- Carries thrust from an air piston to a tool plate: 7,850 N push, 7,150 N pull, 150 mm stroke at up to 0.7 m/s.
- Datum: the tool plate's back face, unit retracted; distances run rearward.
- Against that face lie a 5 mm washer and a 12 mm M26 x 1.5 nut, which must come up against the rod to place the piston.
- Ahead of the nut, a fitting with an M26 x 1.5 bore starts at 4 and runs 32 forward.
- Scraper lip at 28; then a seal and a sintered bronze bush, both for 30 mm.
- Piston: 22 H7 bore, front seat at 252, clamped length 24, O-ring 18 x 2 inside. Behind it a 3 mm washer and an M20 x 1.5 lock nut, 24 high.
- The cylinder's end wall is at 308.
- The rod must be held from turning during assembly. 300 a year.

Bright C45 bar is turned at both ends, then ground and hard chromed for the seal and bush, with the threads and the piston's step masked: chrome would bring the step to 22.00 mm and leave it no play in the piston.

The nose is M26 x 1.5 and 40 mm long: 12 for the nut, 1 of gap and 27 in the fitting. Its shoulder sits 17 mm behind the tool plate, so a nut run home places the piston without measuring.

At the other end a step of 21.96 mm centres the piston and carries the O-ring groove. It is 20 mm long, 4 less than the clamped length, so the nut pulls on the piston and not on the step. The weakest section is the relief behind it, 17.6 mm across: 7,150 N / 243 mm² = 29 MPa.

Two flats, 27 mm across and 8 long, take a spanner. They end 3 mm short of the scraper when retracted, so they don't reach the seal in service.

CAD program (CadQuery, mm):

```python
"""Piston rod. z runs rearward, and the tool plate's back face is at z = -34."""

import cadquery as cq

ROD_D = 30
CHROME_PLAY = 0.15  # off a rod before 20 um of hard chrome; 0.11 is left in the bush
SLIP = 0.04  # off a spigot in an H7 seat
LEAD = 1  # lead-in of seats, spigots and shaft ends
EDGE = 0.5  # off the radius at the nut's shoulder and at the end of the piston's step
RELIEF_W, RELIEF_DROP = 3, 2.4  # DIN 76 relief of a fine thread: width, and diameter under the thread's
O_DEPTH = 1.6
O_WIDTH = 2.6
FLANGE_T = 16
PLATE_GAP = 18
PLATE_BACK = -FLANGE_T - PLATE_GAP
NOSE_WASHER = (34, 60, 5)
NOSE_NUT_T = 12
PISTON_Y = 215
PISTON_BORE = 22
BUMPER_SEAT = 3
NOSE_D, NOSE_L = 26, 40  # M26 x 1.5, 27 of it in the end fitting
SHOULDER_Y = PLATE_BACK + NOSE_WASHER[2] + NOSE_NUT_T  # nut, washer and tool plate stack against the rod's shoulder, which places the piston
NOSE_Y = SHOULDER_Y - NOSE_L
ROD_AF, ROD_FLAT_L = 27, 8
STEP_Y, STEP_L, GASKET_AT = PISTON_Y + BUMPER_SEAT, 20, 8
TAIL_D, TAIL_END = 20, 271  # M20 x 1.5
SIDES = (-1, 1)


def turned(*points):
    """A round piece about Z, from the (diameter, z) corners of half its section."""
    return (
        cq.Workplane("XZ")
        .polyline([(d / 2, z) for d, z in points])
        .close()
        .revolve(360, (0, 0, 0), (0, 1, 0))
    )


rod, step, neck = ROD_D - CHROME_PLAY, PISTON_BORE - SLIP, STEP_Y + STEP_L
piston_rod = turned(
    (0, NOSE_Y), (NOSE_D - 2 * LEAD, NOSE_Y), (NOSE_D, NOSE_Y + LEAD), (NOSE_D, SHOULDER_Y),
    (rod - 2 * EDGE, SHOULDER_Y), (rod, SHOULDER_Y + 2 * LEAD),
    (rod, STEP_Y), (step, STEP_Y), (step, neck - EDGE), (step - 2 * EDGE, neck), (TAIL_D, neck),
    (TAIL_D, TAIL_END - LEAD), (TAIL_D - 2 * LEAD, TAIL_END), (0, TAIL_END),
)
for start, width, root in (
    (SHOULDER_Y - RELIEF_W, RELIEF_W, NOSE_D - RELIEF_DROP),
    (neck, RELIEF_W, TAIL_D - RELIEF_DROP),
    (STEP_Y + GASKET_AT, O_WIDTH, PISTON_BORE - 2 * O_DEPTH),
):
    piston_rod = piston_rod.cut(
        turned((root, start), (ROD_D, start), (ROD_D, start + width), (root, start + width))
    )
flats = (
    cq.Workplane("XY", origin=(0, 0, SHOULDER_Y))
    .pushPoints([(side * (ROD_AF + ROD_D) / 2, 0) for side in SIDES])
    .box(ROD_D, ROD_D, ROD_FLAT_L, centered=(True, True, False))
)
piston_rod = piston_rod.cut(flats)

result = piston_rod
```
